- Couples the piston rod of a small clamp to a cross pin that carries a swinging link and two guide rollers.
- Datum: the cross pin's axis. The pin is 4.97 mm over its middle 6.6 mm and thinner toward its ends, and must turn or slide in this part with about 0.03 mm of play.
- Rod, from below: 5.95 mm with a shoulder 12 mm under the datum, then an M4 thread 6 mm long, tightened to 1 Nm.
- Link: 4.9 thick, end radius 5 mm, centred on the pin. It swings from level, pointing forward, to almost straight up.
- Rollers: their inner faces are 8.2 mm apart.
- Room: a 13 mm round bore. At the bottom of the stroke the lowest 3.5 mm also enter an 8 mm well.
- Load: 121 N along the rod. Rollers take the side load.
- Annual need: 1,500.

Only 121 N passes through, so space and wear set the shape. The upper part is 10 x 8 mm: it fits between the rollers, and its corners clear the 13 mm bore. Below, it narrows to a round boss of 6.5 mm that enters the well.

A 5 mm slot for the link leaves two cheeks of 1.5 mm, which bear the pin at under 20 MPa. The slot's floor is 5.8 mm below the pin, clear of the link's 5 mm end. The M4 thread runs the remaining 6.2 mm, so the rod's end stops 0.2 mm below the slot's floor.

16MnCr5 can be hard where the pin rubs and tough at the thread. The fork is milled and tapped, case-hardened round its eyes only, and ground in the pin's bore.

The part in build123d (millimetres):

```python
"""Fork."""

from math import radians, tan
from build123d import *

edge_break = 0.3
drill_point = 140
eye_r = 5
link_slot = 5
fork_eye = 5  # the rod pin is thickest where the link bends it
fork_w, fork_l, fork_cheek_l, fork_floor = 8, 12, 7.5, 5.8
fork_boss_d, fork_root_r = 6.5, 0.5
rod_thread_d = 4
shoulder_break = 0.1  # on the rod's shoulders and the threads' mouths, which leaves 12 mm2 to bear
ON_BASE = (Align.CENTER, Align.CENTER, Align.MIN)
HANGING = (Align.CENTER, Align.CENTER, Align.MAX)


def point_length(d, angle=drill_point):
    """Length of a drill's point."""
    return d / 2 / tan(radians(angle / 2))


def drilling(d, depth, core_d=None, core_depth=None, mouth=edge_break, pointed=True):
    """What a chamfered blind hole takes away below z = 0; core_d and core_depth, unused here, add a deeper core hole."""
    core_d, core_depth = core_d or d, core_depth or depth
    with BuildPart() as hole:
        Cylinder(d / 2, depth, align=HANGING)
        Cylinder(core_d / 2, core_depth, align=HANGING)
        if pointed:
            with Locations((0, 0, -core_depth)):
                Cone(0, core_d / 2, point_length(core_d), align=HANGING)
        if mouth:
            Cone(d / 2, d / 2 + mouth, mouth, align=HANGING)
    return hole.part


def rim(part, d, z):
    """The circular edge of diameter d at height z."""
    circles = part.edges().filter_by(GeomType.CIRCLE)
    return [e for e in circles if abs(e.radius - d / 2) < 1e-4 and abs(e.arc_center.Z - z) < 1e-4]


def side_faces(part):
    faces = part.faces().filter_by(Axis.Y).sort_by(Axis.Y)
    return faces[0], faces[-1]


pin_hole = drilling(fork_eye, fork_w / 2)
thread = drilling(rod_thread_d, fork_l - fork_floor, mouth=shoulder_break)
with BuildPart() as fork:
    with BuildSketch(Plane.XZ):
        Circle(eye_r)
        Rectangle(2 * eye_r, fork_l, align=(Align.CENTER, Align.MAX))
    extrude(amount=fork_w / 2, both=True)
    chamfer([e for face in side_faces(fork) for e in face.edges()], edge_break)

    # Round boss for the rod
    split(bisect_by=Plane.XY.offset(-fork_cheek_l))
    with Locations((0, 0, -fork_l)):
        Cylinder(fork_boss_d / 2, fork_l - fork_cheek_l, align=ON_BASE)
    chamfer(rim(fork, fork_boss_d, -fork_l), edge_break)
    fillet(rim(fork, fork_boss_d, -fork_cheek_l), fork_root_r)
    with Locations(Location((0, 0, -fork_l), (180, 0, 0))):
        add(thread, mode=Mode.SUBTRACT)

    # Slot for the link, and the rod pin's bore
    with BuildSketch(Plane.YZ):
        with Locations((0, -fork_floor)):
            RectangleRounded(link_slot, 2 * fork_l, fork_root_r, align=(Align.CENTER, Align.MIN))
    extrude(amount=eye_r, both=True, mode=Mode.SUBTRACT)
    with Locations([Location((0, way * fork_w / 2, 0), (-way * 90, 0, 0)) for way in (1, -1)]):
        add(pin_hole, mode=Mode.SUBTRACT)

result = fork.part
```
